Datum for this gear is its face toward the bearing. It drives the lower roller of a wax mill at exactly the speed of the upper one, in the opposite sense.

Its mate on the upper shaft has 34 teeth, module 2.5, 20° pressure angle, 3 mm addendum, and spans 0 to 20 mm from the datum. The axes are 85.35 to 87.4 mm apart, as the owner sets the roller gap, and the teeth must stay in mesh throughout. Right behind the mate, from 20 mm on, a block turns with the upper shaft. It reaches 43 mm from that shaft's axis and so passes over our teeth.

The shaft seat is 22.04 mm, with a 6 mm wide key standing 2.5 mm above it. The gear must not creep along the shaft, since it also locates it. Torque reaches 47 N m in a jam. There is no cover, so expect splashes and grit. 600 a year.

Equal speeds need 34 teeth here too, module 2.5 and 20°. The pitch diameter is 85 mm, so the axes always stand at least 0.35 mm wider than nominal. That gives the running backlash without thinning the teeth.

The wide end of the range settles the tooth height. At 87.4 mm, teeth with a normal 2.5 mm addendum would have a contact ratio of about 0.8 and drop out of mesh. With 3 mm, like the mate, it stays at 1.1.

The gear is 19 mm wide, which leaves 1 mm to the block that sweeps over its teeth. In a jam the teeth carry 47 / 0.0425 = 1.1 kN, about 65 MPa at the root.

It is C45, hobbed, with induction-hardened teeth against grit. The centre stays soft for broaching the keyway. The 22 mm bore is 0.04 mm under the seat, so the gear is pressed on and stays where it is put.

CAD program (CadQuery, mm):

```python
"""Lower timing gear."""

from math import acos, cos, pi, radians, sin, tan
import cadquery as cq

MODULE, PRESSURE_ANGLE, GEAR_T, GEAR_BORE = 2.5, 20, 20, 22
ADDENDUM = 1.2 * MODULE  # long teeth keep a contact ratio of 1.1 at full lift
TIMING_TEETH = 34
LOWER_GEAR_T = GEAR_T - 1  # the phasing block sweeps over its teeth
GEAR_KEY = 6, 6, 20, 3.5, 2.8
EDGE = 0.5


def hub_keyway(bore, key, width):
    return cq.Workplane("XY").box(bore / 2 + key[4], key[0], width, centered=(False, True, False))


def spur_gear(teeth, width=GEAR_T):
    """An involute wheel on z = 0 with a tooth on +X."""
    angle, pitch_r = radians(PRESSURE_ANGLE), MODULE * teeth / 2
    base_r, root_r, tip_r = pitch_r * cos(angle), pitch_r - 1.25 * MODULE, pitch_r + ADDENDUM
    foot_r = root_r + 0.4 * MODULE

    def polar(r, a):
        return r * cos(a), r * sin(a)

    def flank(r, middle, side):
        roll = acos(min(base_r / r, 1))
        half = pi / 2 / teeth + tan(angle) - angle - tan(roll) + roll
        return polar(r, middle + side * half)

    profile = cq.Workplane("XY").moveTo(*flank(foot_r, 0, -1))
    for k in range(teeth):
        middle = 2 * pi * k / teeth
        following = 2 * pi * (k + 1) / teeth
        profile = (
            profile
            .threePointArc(flank(pitch_r, middle, -1), flank(tip_r, middle, -1))
            .threePointArc(polar(tip_r, middle), flank(tip_r, middle, 1))
            .threePointArc(flank(pitch_r, middle, 1), flank(foot_r, middle, 1))
            .threePointArc(polar(root_r, middle + pi / teeth), flank(foot_r, following, -1))
        )
    return profile.close().extrude(width)


def bored_gear(teeth, bore, width=GEAR_T):
    return (
        spur_gear(teeth, width)
        .cut(cq.Workplane("XY").circle(bore / 2).extrude(width))
        .edges(cq.selectors.BoxSelector((-bore, -bore, -1), (bore, bore, width + 1)))
        .chamfer(2 * EDGE)
    )


teeth = TIMING_TEETH
width = LOWER_GEAR_T

result = bored_gear(teeth, GEAR_BORE, width).cut(hub_keyway(GEAR_BORE, GEAR_KEY, width))
```
